Returning oil must not run straight to the pump in our hydraulic tank; it should have time to shed air and dirt. Please design the divider.

Inside, the tank is 638 long, 754 wide and 224 high. Measure from the front wall, the floor and the lengthwise middle. Oil comes back through a filter bowl, 70 across, 99 from the front wall and 135 off the middle. It leaves through a strainer 44 across that reaches 177 in from the front wall, 265 off the middle on the same side. The divider stands lengthwise between them, 190 off the middle.

Flow is up to 116 l/min and the oil stands 187 deep. The drain is on the filter's side, and no oil may stay trapped on the strainer's side when the tank stands nose down. Everything is in mineral oil, and loose flakes would jam the valves. One per tank, 60 a year.

Filter and strainer are only 130 mm apart, both near the front wall. A plate that starts at that wall and runs 520 mm aft sends the oil round its rear end. The way becomes roughly 750 mm long.

The gap left at the rear is 118 mm. With oil 187 deep that is 221 cm², so 116 l/min passes at about 0.09 m/s, slow enough for bubbles to rise.

The plate is 200 high. On level ground it stands 13 above the oil, so nothing short-cuts over the top, and air still passes beneath the roof. Nose down by more than about 2°, the oil at the front wall rises by those 13 mm, and some then takes the short way over the plate. So the plate must become 220 high: it then stands 33 above the oil, which is enough up to almost 6°, and air still passes round its rear end. On steeper slopes some oil will still cross.

The lower front corner is cut off by 20 × 20 mm. Nose down, the last oil on the strainer's side drains through there.

It is 3 mm S235, laser-cut flat and welded in. It stays bare: oil keeps rust away, and paint could flake into the valves. Mill scale would flake too, so the sheet must be bought pickled and oiled.

The part in CadQuery (millimetres):

```python
"""Oil baffle. From the front wall aft. Its notch lets the last of the oil through to the drain.

Drawn lying flat: x = 0 is the front wall and -x points aft, y is the height above the floor, and z the thickness.
"""

import cadquery as cq

OIL_TANK = (660, 760, 230, 30, 3)
OIL_BAFFLE = (520, 200)

length, h = OIL_BAFFLE

result = (
    cq.Workplane("XY")
    .polyline([(-length, 0), (-20, 0), (0, 20), (0, h), (-length, h)])
    .close()
    .extrude(OIL_TANK[4])
)
```
